Grease must stay inside a winch gearbox where its ring gear is clamped between two aluminium castings. Each of the two joints needs a seal, so 8,000 a year.

All dimensions are from the gearbox axis. The flat faces are 141 mm across. A round spigot of 114.94 mm stands 2.5 mm out of the ring gear, passes through the seal and centres the casting in a 115 mm register. At least 1.5 mm of it must still engage. Ten M6 screws on a 64 mm radius, evenly spaced, go through the joint and clamp it.

There is no pressure inside, only grease, and rain and mud outside, from -30 to 60 °C. The fitters lay the seal in by hand while stacking the gearbox.

With no pressure and ten screws round the joint, a flat gasket is enough. An O-ring would need a groove machined in every joint.

I use gasket card 0.5 mm thick. It beds into the machined faces under the screws and leaves 2.0 mm of the spigot engaged.

The outside is 141 mm, flush with the flanges. The inside is 115.4 mm, so the gasket drops over the spigot with 0.2 mm to spare all round and is centred by it.

Ten 6.4 mm holes clear the M6 screws. They leave webs of 3.1 mm toward the grease and 3.3 mm toward the weather, wide enough to cut cleanly and not tear in the hand.

One die cuts outline, bore and holes in a single stroke. Both joints have the same pattern and the gasket has no right or wrong side, so it can't be fitted wrongly.

CAD program (CadQuery, mm):

```python
"""Gasket."""

import cadquery as cq

GASKET_T = 0.5
RING_D = 141
SCREW_R = 64
SCREWS = 10
SPIGOT_D = 115

result = (
    cq.Workplane("XY")
    .circle(RING_D / 2)
    .circle((SPIGOT_D + 0.4) / 2)
    .extrude(GASKET_T)
    .cut(
        cq.Workplane("XY")
        .polarArray(SCREW_R, 0, 360, SCREWS)
        .circle(6.4 / 2)
        .extrude(GASKET_T)
    )
)
```
